A steel stand beside the turbine carries an upright hydraulic cylinder, and this is its taller upright; 12 a year. Measure from the foot plate's top, at the mast's centre. The cylinder's head plate, 100 mm wide at its end, butts against the mast's side from 1,650 to 1,690 mm up. The other upright stands 565 mm away. The cylinder's axis is 416 mm along toward it and 60 mm out of line, and it pushes or pulls with up to 125 kN. Its link leans, so at full push it also thrusts the stand sideways, square to the line of the uprights, with up to 15 kN at 1,440 mm up; this bends the stand the same way as the offset does. An oil block, 100 mm wide and 120 mm high, sits on the same side with its middle 770 mm up. Gussets and braces also need flat faces there. Above the head plate the room is free. The stand is outdoors.

By lever, the mast takes 149/565 of the cylinder's force, or 33 kN. The 60 mm offset adds 7.5 kN m of bending and the side thrust 21.6 kN m at the foot, 29 kN m in all. Alone, the mast would yield under that. But the other upright is of the same tube and the head plate ties the two, so each takes about half: 14.5 kN m over about 76,000 mm³ gives 191 MPa, plus 12 MPa direct and 22 MPa because the head plate pulls at the mast's side. That makes 225 MPa, within the 355 MPa yield of S355.

A square tube of 100 x 100 x 8 mm suits this. It is equally stiff both ways, resists twist, and offers a flat 68 mm wide on each side, between its rounded corners. The head plate and the oil block reach past that flat by 16 mm at each edge, so their main welds run along it, above and below them. An I-section of the same width would be weak one way and would need filler plates.

The tube is 1,840 mm long, so it runs past the head plate, which is welded to its side, and ends 150 mm above it. It is sawn square from stock tube and has no holes. With an open top, rain would fill it above the welded foot, rust it from inside and could split it in frost. So a steel cap closes it: 5 mm thick, 90 mm square with 11 mm corner radii, welded on all round. The cap overlaps the tube's wall by 3 mm, leaves a 5 mm ledge outside for the weld, and brings the mast to 1,845 mm. S355 welds to all its neighbours, but the 40 mm head plate and the solid oil block must first be warmed to about 110 °C, since such thick steel chills a weld and can crack it. The stand is painted.

The part in CadQuery (millimetres):

```python
"""Stand mast."""

import cadquery as cq

POST_W = 100
POST_WALL = 8
MAST_L = 1840
CAP_T = 5  # keeps rain out of the tube
CAP_LEDGE = 5  # left round the cap for its weld

length = MAST_L

outer = cq.Sketch().rect(POST_W, POST_W).vertices().fillet(2 * POST_WALL)
inner = cq.Sketch().rect(POST_W - 2 * POST_WALL, POST_W - 2 * POST_WALL).vertices().fillet(POST_WALL)

post = cq.Workplane("XY").placeSketch(outer).extrude(length)
bore = cq.Workplane("XY").placeSketch(inner).extrude(length)

lid = cq.Sketch().rect(POST_W - 2 * CAP_LEDGE, POST_W - 2 * CAP_LEDGE).vertices().fillet(2 * POST_WALL - CAP_LEDGE)
cap = cq.Workplane("XY").placeSketch(lid).extrude(CAP_T).translate((0, 0, length))

result = post.cut(bore).union(cap)
```
